The shaft of a servo motor carries 15 N m peak, 490 N across at −38 mm and 100 N along, up to 3,000 rpm; 10,000 a year. Positions run backward from the mounting face. The output end is 19 h6 from −58 to −18, with a 5 × 5 × 25 key and a 28 mm shoulder for hubs with a 0.5 chamfer; a seal runs on 28 mm from −4.5 to 2.5. A 30 mm bearing from 6 to 22, fitted from the front, locates it both ways with a 1.5 mm retaining ring. From 29 to 71 sit a steel core and two aluminium rings, all bored 34 mm, and from 93 to 107 a 20 mm bearing, all fitted from behind. An encoder hub has a 1:10 taper, 9 mm at its mouth at 115 and 9.5 deep, drawn on by an M4 screw.

Everything hangs on one 38 mm shoulder between 22 and 29 mm. The front bearing stops against its front and the ring and core against its back, and from there the diameters fall toward both ends, so each part passes freely up to its own seat.

C45 turns well and can be hardened where the seal runs. At the root of the output end, 490 N × 20 mm gives only 15 MPa in bending, so the fillet can be R0.5, which the hubs need.

Journals are 30.01 and 20.01 mm and are ground. The core's seat is 34.05 mm and knurled, because at 100 °C the aluminium rings grow 0.03 mm more than the steel, which would leave a plain seat little grip.

The keyway is 3 mm deep and runs out at the tip, where a mill enters easily. At peak torque the key's side sees 1,580 N. An M5 thread in the tip serves for pulling hubs on.

The tail ends in the 1:10 taper with an M4 thread 10 mm deep.

The part in CadQuery (millimetres):

```python
"""Shaft."""

import math
import cadquery as cq

SEAL = (28, 45, 7)  # DIN 3760 shaft seal
SEAL_AT = -4.5
SEAL_END = SEAL_AT + SEAL[2]
FRONT_BEARING = (30, 62, 16)  # 6206
FRONT_BEARING_AT = 6
FRONT_BEARING_END = FRONT_BEARING_AT + FRONT_BEARING[2]
SHAFT_CLIP = (28.6, 1.5, 1.6)  # DIN 471
REAR_BEARING = (20, 47, 14)  # 6204
REAR_BEARING_AT = 93
SHEET = 0.5
SHEETS = 72
STACK = SHEET * SHEETS
STACK_AT = 32
STACK_END = STACK_AT + STACK
SHAFT_D = 19  # output end 19 h6 x 40 with a 5 x 5 key
SHAFT_OUT = 58
COLLAR_D = SEAL[0]
COLLAR_OUT = 18
COLLAR_R = 0.5  # DIN 748: a hub with a chamfer of 0.5 seats on the collar
KEY = (5, 5, 25)
KEY_TIP = 2.5
KEYWAY_W, KEYWAY_DEPTH = KEY[0] - 0.02, 3  # DIN 6885, tight seat P9
END_THREAD = 12  # M5, depth
END_CENTRE = 6.2
SHOULDER_D = 38
CORE_BORE = 34
CORE_FIT = 0.05
BEARING_FIT = 0.01
REAR_SHOULDER_D = 26
TAIL_D = 14
TAPER_D = 9  # 1:10 encoder taper, at the hub's mouth
TAPER_AT, TAPER_END = 114, 123.5
TAIL_THREAD = 10  # M4
TAIL_CENTRE = 4.8
BALANCE_T = 3
HUB_AT = 115


def lean(depth, angle):
    return depth * math.tan(math.radians(angle))


def section(points):
    """A face to revolve about z, from corners (r, z) or (r, z, fillet)."""
    corners = [p[:2] for p in points]
    face = cq.Sketch().polygon(corners + corners[:1])
    for p in points:
        if len(p) == 3:
            corner = cq.selectors.NearestToPointSelector((p[0], p[1], 0))
            face = face.reset().vertices(corner).fillet(p[2])
    return cq.Workplane("XZ").placeSketch(face.reset())


def taper_r(station):
    return TAPER_D / 2 - (station - HUB_AT) / 20


FRONT_JOURNAL = FRONT_BEARING[0] + BEARING_FIT
REAR_JOURNAL = REAR_BEARING[0] + BEARING_FIT
CORE_SEAT = CORE_BORE + CORE_FIT
JOURNAL_AT = SEAL_END
SEAT_FROM, SEAT_TO = STACK_AT - BALANCE_T, STACK_END + BALANCE_T + 1
JOURNAL_END = REAR_BEARING_AT + REAR_BEARING[2] + 0.5
SHAFT_FRONT = [(SHAFT_D / 2 - 0.6, -SHAFT_OUT), (SHAFT_D / 2, 0.6 - SHAFT_OUT), (SHAFT_D / 2, -COLLAR_OUT, COLLAR_R), (COLLAR_D / 2 - 0.6, -COLLAR_OUT),
               (COLLAR_D / 2, 1.2 - COLLAR_OUT), (COLLAR_D / 2, JOURNAL_AT), (FRONT_JOURNAL / 2, JOURNAL_AT + 0.6), (FRONT_JOURNAL / 2, FRONT_BEARING_END, 0.5),
               (SHOULDER_D / 2 - 0.5, FRONT_BEARING_END), (SHOULDER_D / 2, FRONT_BEARING_END + 0.5)]
SHAFT_REAR = [(SHOULDER_D / 2, SEAT_FROM), (CORE_SEAT / 2, SEAT_FROM, 0.5), (CORE_SEAT / 2, SEAT_TO - 1), (CORE_SEAT / 2 - 0.5, SEAT_TO),
              (REAR_SHOULDER_D / 2, SEAT_TO, 1), (REAR_SHOULDER_D / 2, REAR_BEARING_AT), (REAR_JOURNAL / 2, REAR_BEARING_AT, 0.5),
              (REAR_JOURNAL / 2, JOURNAL_END - 0.5), (REAR_JOURNAL / 2 - 0.5, JOURNAL_END), (TAIL_D / 2, JOURNAL_END, 0.5), (TAIL_D / 2, TAPER_AT),
              (taper_r(TAPER_AT), TAPER_AT, 0.5), (taper_r(TAPER_END - 0.3), TAPER_END - 0.3), (taper_r(TAPER_END) - 0.3, TAPER_END)]


def tapped_hole(d, pitch, depth, centre):
    """A blind thread from z = 0 down, at its major diameter, with a centre at its mouth and the drilled hole beneath."""
    core, drilled = (d - pitch) / 2, depth + 2 * pitch
    return section([(0, 0), (centre / 2, 0), (d / 2, -lean((centre - d) / 2, 60)), (d / 2, -depth), (core, -depth),
                    (core, -drilled), (0, -drilled - lean(core, 20))]).revolve(360, (0, 0, 0), (0, 1, 0))


KEYWAY_END = KEY_TIP + KEY[2] - SHAFT_OUT

shaft = section([(0, -SHAFT_OUT), *SHAFT_FRONT, *SHAFT_REAR, (0, TAPER_END)]).revolve(360, (0, 0, 0), (0, 1, 0))
a, b = FRONT_BEARING_AT - SHAFT_CLIP[2], FRONT_BEARING_AT
clip_groove = section([(SHAFT_CLIP[0] / 2, a), (SHOULDER_D, a), (SHOULDER_D, b), (SHAFT_CLIP[0] / 2, b)]).revolve(360, (0, 0, 0), (0, 1, 0))
shaft = shaft.cut(clip_groove)
# keyway, open to the end
keyway = (
    cq.Workplane(cq.Plane(origin=(0, SHAFT_D / 2 - KEYWAY_DEPTH, KEYWAY_END - KEY[2]), xDir=(1, 0, 0), normal=(0, 1, 0)))
    .slot2D(2 * KEY[2], KEYWAY_W, 90)
    .extrude(KEY[1])
)
shaft = shaft.cut(keyway)
# tapped centres at both ends
end_hole = tapped_hole(5, 0.8, END_THREAD, END_CENTRE).rotate((0, 0, 0), (1, 0, 0), 180).translate((0, 0, -SHAFT_OUT))
tail_hole = tapped_hole(4, 0.7, TAIL_THREAD, TAIL_CENTRE).translate((0, 0, TAPER_END))
shaft = shaft.cut(end_hole).cut(tail_hole)

result = shaft
```
